Air enters a fume extractor through its lid, which users take off to change the filters; 20,000 a year are needed, for benches with hot irons. Heights are from the body's rim, which is 175 square outside with 9 mm corners and 2 mm walls: a filter pad lies at −3 and needs free space above it, and four foam strips 8 wide, 6 thick and 157 long seal lid to rim along its sides. Latch hooks 24.5 wide, with a lip 1.6 thick raked at 45°, pull down with 50 N each at 91.4 mm left and right of centre, height −5.5, and pressing on the lid must not free them. On top sits a 78 mm hose collar, held from below by three 2.9 screws on a 61 mm circle, one at the rear.

A skirt over the outside of the rim locates the lid and leaves the rim free for the seal. The lid is moulded in flame-retardant ABS, 180.4 square at its mouth and 24 high, with 2 mm walls and 1° of draft. At the rim it has about 0.4 mm of play a side.

Shut, its underside is 3.7 mm above the rim. That squeezes the 6 mm foam by 38% and leaves 6.7 mm over the pad for air to spread.

Each corner has a curved rib that ends 0.3 mm above the rim. The lid can sink no further, and the ribs fill the gaps between the foam strips.

The keepers are 36 long and stand 3.2 out from the skirt. A groove 26 long with a 40° floor takes the hook's lip far deeper than 0.3 mm. The groove opens upward and draws with the mould, and two straight slides form the keepers' undersides. Three lugs reach into the 74 mm air opening for the collar's screws.

The part in CadQuery (millimetres):

```python
"""Lid, mouth down and rear toward +y. z = 0 is the skirt's lower edge, 18.3 below the body's rim;
RIM_Z, LID_TOP, LID_Z and KEEPER_Z are heights above the bench."""

import math
import cadquery as cq

WALL = 2
RIB = 1.2
DRAFT = 1
CLEAR_3 = 3.2
FOOT_H = 12
BODY_W, BODY_H, BODY_R = 175, 79, 9
RIM_Z = FOOT_H + BODY_H
LID_W, LID_H, LID_R, LID_EDGE_R = 180.4, 24, 11.7, 2.4
LID_SEAL_GAP = 3.7
LID_SEAL_L = BODY_W - 2 * BODY_R  # from seat to seat, along the skirt
LID_SEAT_GAP = 0.3  # over the rim; the latches use it up as they snap shut
LID_TOP = RIM_Z + LID_SEAL_GAP + WALL
LID_Z = LID_TOP - LID_H
KEEPER_L, KEEPER_H, KEEPER_OUT, KEEPER_Z = 36, 6, 3.2, 86.7
KEEPER_LAND, KEEPER_RAKE, KEEPER_GROOVE_L = 0.5, 40, 26  # the hook's lip lies 1.4 deep behind the land
LID_INLET_D = 74
COLLAR_PCD = 61
COLLAR_BOSS_D = 6.5


def tapered_square(side, radius, height, angle):
    """A block with round corners that narrows upward from z = 0."""
    profile = cq.Sketch().rect(side, side).vertices().fillet(radius)
    return cq.Workplane("XY").placeSketch(profile).extrude(height, taper=angle)


def inlet(d):
    """The air opening of lid and collar, with three lugs for their screws"""
    lug_w = COLLAR_BOSS_D + WALL
    lugs = (
        cq.Workplane("XY")
        .polarArray(COLLAR_PCD / 2 + 5, 90, 360, 3)
        .slot2D(10 + lug_w, lug_w)
        .extrude(LID_H)
    )
    return cq.Workplane("XY").circle(d / 2).extrude(LID_H).cut(lugs)


keeper_top = KEEPER_Z - LID_Z
keeper = (
    cq.Workplane("XY", origin=(LID_W / 2 + KEEPER_OUT - KEEPER_H, 0, keeper_top))
    .box(2 * KEEPER_H, KEEPER_L, 2 * KEEPER_H)
    .edges()
    .fillet(KEEPER_OUT)
    .intersect(
        cq.Workplane("XY", origin=((LID_W - WALL) / 2, 0, keeper_top - 2 * KEEPER_H))
        .box(2 * KEEPER_H, 2 * KEEPER_L, 2 * KEEPER_H, centered=(False, True, False))
    )
)
# The groove is deeper than the lid can sink, so that only opening the latch frees the hook.
skirt, land = -keeper_top * math.tan(math.radians(DRAFT)), KEEPER_OUT - KEEPER_LAND
groove = (
    cq.Workplane("XZ", origin=(LID_W / 2, 0, keeper_top))
    .polyline([(land, 0), (skirt, 0), (skirt, (skirt - land) * math.tan(math.radians(KEEPER_RAKE)))])
    .close()
    .extrude(KEEPER_GROOVE_L / 2, both=True)
)
keeper = keeper.cut(groove)

# A quarter of a ring that narrows downward on all sides
seat_r, seat_h = BODY_R - WALL, LID_SEAL_GAP - LID_SEAT_GAP
slope = seat_h * math.tan(math.radians(DRAFT))
seat = (
    cq.Workplane("XZ")
    .polyline([
        (-seat_r, 0),
        (-seat_r - RIB, 0),
        (-seat_r - RIB + slope, -seat_h),
        (-seat_r - slope, -seat_h),
    ])
    .close()
    .revolve(360, (0, 0, 0), (0, 1, 0))
    .intersect(
        cq.Workplane("YX")
        .rect(2 * BODY_R, 2 * BODY_R, centered=False)
        .extrude(LID_SEAL_GAP, taper=DRAFT)
    )
    .translate((LID_SEAL_L / 2, LID_SEAL_L / 2, LID_H - WALL))
)

cavity = (
    tapered_square(LID_W - 2 * WALL, LID_R - WALL, LID_H - WALL, DRAFT)
    .faces(">Z")
    .edges()
    .fillet(LID_EDGE_R - WALL)
)
lid = (
    tapered_square(LID_W, LID_R, LID_H, DRAFT)
    .faces(">Z")
    .edges()
    .fillet(LID_EDGE_R)
    .cut(cavity)
)
for angle in (0, 180):
    lid = lid.union(keeper.rotate((0, 0, 0), (0, 0, 1), angle))
# A seat over each corner of the rim stops the lid from sinking or rocking, and joins the seal's four strips
for angle in (0, 90, 180, 270):
    lid = lid.union(seat.rotate((0, 0, 0), (0, 0, 1), angle))
lid = lid.cut(inlet(LID_INLET_D))
screw_holes = (
    cq.Workplane("XY")
    .polarArray(COLLAR_PCD / 2, 90, 360, 3)
    .circle(CLEAR_3 / 2)
    .extrude(LID_H)
)
lid = lid.cut(screw_holes)

result = lid
```
